Inside a motor's M23 power socket, this piece holds nine pins, insulates three phases on a bus of up to 750 V at about 100 °C, and must let a plug reach the pins in one position only; 10,000 are made a year. Measured outward from the hood's floor, the metal barrel round it is 18 mm in bore up to a lip at 13.2 mm with a 17 mm opening and 19 mm from 14.4 mm to its end at 23 mm, the hood has three pockets 2.3 mm deep between radii 7.6 and 9 mm (9.45 mm at the top), open toward the middle, 120 degrees wide at the top and 40 degrees wide at 130 and 230 degrees from it, and a retainer closes the back below 2.2 mm. Three 2 mm phase pins and an earth pin stand at 5.1 mm radius, the phases 60 degrees apart, with five 1 mm pins in the remaining space; their collars bear at 10.2 mm, the pins end at 20.2 mm and the earth pin at 21.4 mm, a 3.2 mm wide spring runs from the earth pin to the barrel, and a turning plug can load the piece with 2 N m.

Glass-filled, flame-retardant polyamide insulates at this temperature and moulds the thin walls in one shot. The sleeve runs unbroken from back to front, so no joint lies between a phase and the barrel, apart from one slot, 3.8 mm wide, for the earth spring.

A 3 mm disc carries the pins. Before and behind it, 0.8 mm walls form a chamber for each phase, one for earth and one for the small pins. In front they stand 9.4 mm high against 7 mm of phase pin. Over a wall, from phase to phase, that makes about 2.9 + 0.8 + 2.9 = 6.6 mm of air. The walls also end 1.2 mm beyond the earth pin, so a turned plug stops on plastic.

Three dogs reach 2 mm into the hood. 2 N m at 8.2 mm is 245 N; shared over three faces of 1.2 × 2 mm it is 34 MPa. The barrel's lip catches the step in front of the 17.8 mm sleeve.

The part in FreeCAD (millimetres):

```python
"""Power insert. Over its walls a phase is 6.6 mm of air from another phase or a small pin, and 5 mm from earth and barrel.
A plug enters the chambers at one angle only. z runs outward from the hood's floor, and x points up."""

import math
import FreeCAD as App
import Part
from FreeCAD import Vector

DRAFT = 1  # degrees; the moulded chambers and dogs take 0.6 of it
GAP = 0.2  # clearance between faces that stay as cast or moulded
SEAT_X = -13.3
DOGS, DOG_L = ((0, 120), (130, 40), (230, 40)), 2  # middle from the top, and span: the insert's three dogs in the hood, 34 MPa under 2 N m
INSERT_D = 18
INSERT_X = -26.5
INSERT_T, INSERT_WALL, RETAINER_T = 3, 1.2, 2
SHROUD_D, SHROUD_BORE, SHROUD_H = 16.8, 14.8, 9.4  # its walls meet a plug 1.2 before the earth pin does
FLOAT = 0.15
POWER_PIN, SIGNAL_PIN = 2, 1  # diameters
POWER_AT, PHASE_ANGLES, EARTH_ANGLE, POWER_PITCH = 5.1, (180, 240, 300), 0, 60  # from the side toward the top
AUX_PLACES = ((5.6, 90), (5.6, 62), (5.6, 118), (2.9, 90), (0, 0))  # sensor, sensor, brake, brake, shield
FENCE_T, FENCE_AT, CELL_R = 0.8, 2.4, 0.6  # walls between the power insert's chambers
LEAF_W = 3.2


def polar(radius, degrees):
    return Vector(radius * math.cos(math.radians(degrees)), radius * math.sin(math.radians(degrees)), 0)


def arc(centre, radius, start, end):
    """An arc from one angle to another, either way round."""
    return Part.Arc(*[centre + polar(radius, a) for a in (start, (start + end) / 2, end)]).toShape()


def joined(arcs):
    """The closed wire through arcs in turn, with straight lines where they do not meet."""
    edges = []
    for this, following in zip(arcs, arcs[1:] + arcs[:1]):
        edges.append(this)
        a, b = this.Vertexes[-1].Point, following.Vertexes[0].Point
        if (b - a).Length > 1e-6:
            edges.append(Part.makeLine(a, b))
    return Part.Wire(edges)


def sector(inner, outer, start, span, inset=0):
    """Part of a ring."""
    inner, outer, end = inner + inset, outer - inset, start + span
    a, b = [math.degrees(math.asin(inset / r)) for r in (inner, outer)]
    return joined([arc(Vector(), outer, start + b, end - b), arc(Vector(), inner, end - a, start + a)])


def chamber(d, start, span, hub, inset=0):
    """The room between two fences, with rounded corners. Hub: it takes in the middle of the insert too."""
    centre, end = Vector(), start + span
    r, wall = CELL_R - inset, FENCE_T / 2 + inset
    near, far = FENCE_AT + FENCE_T / 2 + CELL_R, d / 2 - CELL_R
    n, f = [math.degrees(math.asin((FENCE_T / 2 + CELL_R) / at)) for at in (near, far)]
    if hub:
        inside = [
            arc(polar(FENCE_AT, end), wall, end - 90, end - 180),
            arc(centre, FENCE_AT - wall, end, start + 360),
            arc(polar(FENCE_AT, start), wall, start + 180, start + 90),
        ]
    else:
        inside = [
            arc(polar(near, end - n), r, end + 90, end - n + 180),
            arc(centre, near - r, end - n, start + n),
            arc(polar(near, start + n), r, start + n + 180, start + 270),
        ]
    return joined([
        arc(centre, far + r, start + f, end - f),
        arc(polar(far, end - f), r, end - f, end + 90),
        *inside,
        arc(polar(far, start + f), r, start - 90, start + f),
    ])


def slot(at, length, width, inset=0):
    """A rectangle with its middle on the x axis."""
    x, y = length / 2 - inset, width / 2 - inset
    corners = [Vector(at + i * x, j * y, 0) for i, j in ((-1, -1), (1, -1), (1, 1), (-1, 1))]
    return Part.makePolygon(corners + corners[:1])


def drafted(z, height, outline, *sizes):
    """The solid of an outline that narrows with the draft on its way from z."""
    inset = abs(height) * math.tan(math.radians(0.6 * DRAFT))
    first = outline(*sizes).translated(Vector(0, 0, z))
    last = outline(*sizes, inset).translated(Vector(0, 0, z + height))
    return Part.makeLoft([first, last], True, True)


INSERT_Z = SEAT_X - INSERT_X
SLEEVE_D, SLEEVE_END_D = INSERT_D - GAP, INSERT_D - GAP - 0.25
SLEEVE_BORE, SLEEVE_Z = SLEEVE_END_D - 2 * INSERT_WALL, GAP + RETAINER_T
DISC_FROM = INSERT_Z - INSERT_T
PHASE_WAYS, EARTH_WAY, AUX_WAYS = [polar(POWER_AT, a) for a in PHASE_ANGLES], polar(POWER_AT, EARTH_ANGLE), [polar(*place) for place in AUX_PLACES]
POWER_PATTERN = [(way, POWER_PIN) for way in (*PHASE_WAYS, EARTH_WAY)] + [(way, SIGNAL_PIN) for way in AUX_WAYS]

# A disc for the contacts in one unbroken sleeve, with chambers before and behind it; three dogs lock it in the hood.
sleeve = Part.makeCone(SLEEVE_END_D / 2, SLEEVE_D / 2, INSERT_Z - SLEEVE_Z, Vector(0, 0, SLEEVE_Z))
shroud = Part.makeCone(SHROUD_D / 2, SHROUD_D / 2 - 0.1, SHROUD_H, Vector(0, 0, INSERT_Z))
body = sleeve.fuse(shroud)

# a chamber for each phase and for earth, and one for all low-voltage contacts
starts = [90 - a - POWER_PITCH / 2 for a in (*PHASE_ANGLES, EARTH_ANGLE)]
power_span = len(starts) * POWER_PITCH
rooms = [(start, POWER_PITCH, False) for start in starts] + [(starts[-1] + power_span, 360 - power_span, True)]
for z, d, deep in ((INSERT_Z + SHROUD_H, SHROUD_BORE, -SHROUD_H), (SLEEVE_Z, SLEEVE_BORE, DISC_FROM - SLEEVE_Z)):
    body = body.cut([drafted(z, deep, chamber, d, *room) for room in rooms])

dogs = [
    drafted(SLEEVE_Z, -SLEEVE_Z - DOG_L, sector, SLEEVE_BORE / 2, SLEEVE_END_D / 2, middle - span / 2 + 0.7, span - 2 * 0.7)
    for middle, span in DOGS
]
body = body.fuse(dogs)

holes = [Part.makeCylinder((pin + FLOAT) / 2, INSERT_Z, Vector(way.y, way.x, 0)) for way, pin in POWER_PATTERN]
body = body.cut(holes)

# the earth spring's way to the barrel
spring_way = drafted(SLEEVE_Z, DISC_FROM - SLEEVE_Z, slot, SLEEVE_BORE / 2, 3 * INSERT_WALL, LEAF_W + 3 * GAP)
body = body.cut(spring_way.rotated(Vector(), Vector(0, 0, 1), 90 - EARTH_ANGLE))

result = body.removeSplitter()
Part.show(result)
```
